- Locks the open fold in a drone's arm and carries the flight load across it. Datum: x outward along the arm from the fold.
- Two half rounds, one from each hinge half, form a 1:10 taper: 44 mm across at x = 8, 41 mm at x = 38. A 46 mm collar lies inboard of x = 8.
- The moving half has an M40 × 1.5 outside thread from x = 41 to 52.
- A 35 mm carbon tube follows from x = 52. The sleeve is parked on it when the arm is folded.
- Load: 150 N upward at x = 375.
- Turned by a wet or gloved hand, about 3 N m, with no tool. It must not shake loose.
- Mud, grit and pesticide. 800 a year.

A ring that wedges the half rounds together needs no play and no tool. I turn it from aluminium 6061-T6, 48 mm outside and 52 mm long, and mill the grips.

The bore touches the taper only on two 7 mm lands, one near each end, and is free between them. That fixes where the load goes: 150 N × 351 mm over the 19.5 mm between their middles is 2.7 kN on each land. The taper's half angle is 2.9 degrees, a slope of 0.05. That is well below the friction of aluminium, so the sleeve stays where it is tightened.

The thread is free after 11.5 mm, or nearly 8 turns. The rest of the travel is a quick slide along the tube.

A groove in the tail holds a 35 × 2 mm O-ring with 0.35 mm of squeeze on the tube. It wipes off grit and adds drag. Twelve flutes, 0.8 mm deep, give the hand a hold.

The part in build123d (millimetres):

```python
"""Lock sleeve."""

from build123d import *

COLLAR_END = 8
CONE_D = 44
CONE_SLOPE = 0.1
TONGUE_END = 38
LOCK_D = 40
SLEEVE_D, SLEEVE_TAIL_D, SLEEVE_START, SLEEVE_END = 48, 41, 10, 62
SLEEVE_LAND, SLEEVE_THREAD, SLEEVE_RELIEF_D, SLEEVE_LIP, SLEEVE_LIP_D = 7, (40.5, 51.5), 40.6, 55.5, 35.6
WIPER_X, WIPER_W, WIPER_D = 57, 2.65, 38.3  # groove for an O-ring 35 x 2
FLUTES, FLUTE_D, FLUTE_DEPTH, FLUTE_START = 12, 8, 0.8, 29


def half_section(points, axis="Z"):
    """Half of a round piece's section, from (diameter, place along the axis) pairs."""
    return Face(Wire.make_polygon([(d / 2, 0, s) if axis == "Z" else (s, d / 2, 0) for d, s in points]))


def on_cone(x):
    return CONE_D - CONE_SLOPE * (x - COLLAR_END), x


SLEEVE_LANDS = [[on_cone(x), on_cone(x + SLEEVE_LAND)] for x in (SLEEVE_START + 0.5, TONGUE_END - 1 - SLEEVE_LAND)]
SLEEVE_PROFILE = [(CONE_D + 0.8, SLEEVE_START), (SLEEVE_D - 1, SLEEVE_START), (SLEEVE_D, SLEEVE_START + 0.5), (SLEEVE_D, SLEEVE_LIP + 1),
                  (SLEEVE_TAIL_D, SLEEVE_END), (SLEEVE_LIP_D, SLEEVE_END), (SLEEVE_LIP_D, WIPER_X + WIPER_W), (WIPER_D, WIPER_X + WIPER_W), (WIPER_D, WIPER_X), (SLEEVE_LIP_D, WIPER_X),
                  (SLEEVE_LIP_D, SLEEVE_LIP), (SLEEVE_RELIEF_D, SLEEVE_LIP), (SLEEVE_RELIEF_D, SLEEVE_THREAD[1]), (LOCK_D, SLEEVE_THREAD[1]), (LOCK_D, SLEEVE_THREAD[0]),
                  (SLEEVE_LANDS[1][1][0], SLEEVE_THREAD[0]), *SLEEVE_LANDS[1][::-1], (SLEEVE_LANDS[0][1][0], SLEEVE_LANDS[1][0][1] - 1), *SLEEVE_LANDS[0][::-1]]

with BuildPart() as sleeve:
    revolve(half_section(SLEEVE_PROFILE, "X"), Axis.X)
    with BuildSketch(Plane.YZ.offset(FLUTE_START)):
        with PolarLocations((SLEEVE_D + FLUTE_D) / 2 - FLUTE_DEPTH, FLUTES):
            Circle(FLUTE_D / 2)
    extrude(amount=SLEEVE_END - FLUTE_START, mode=Mode.SUBTRACT)

result = sleeve.part
```
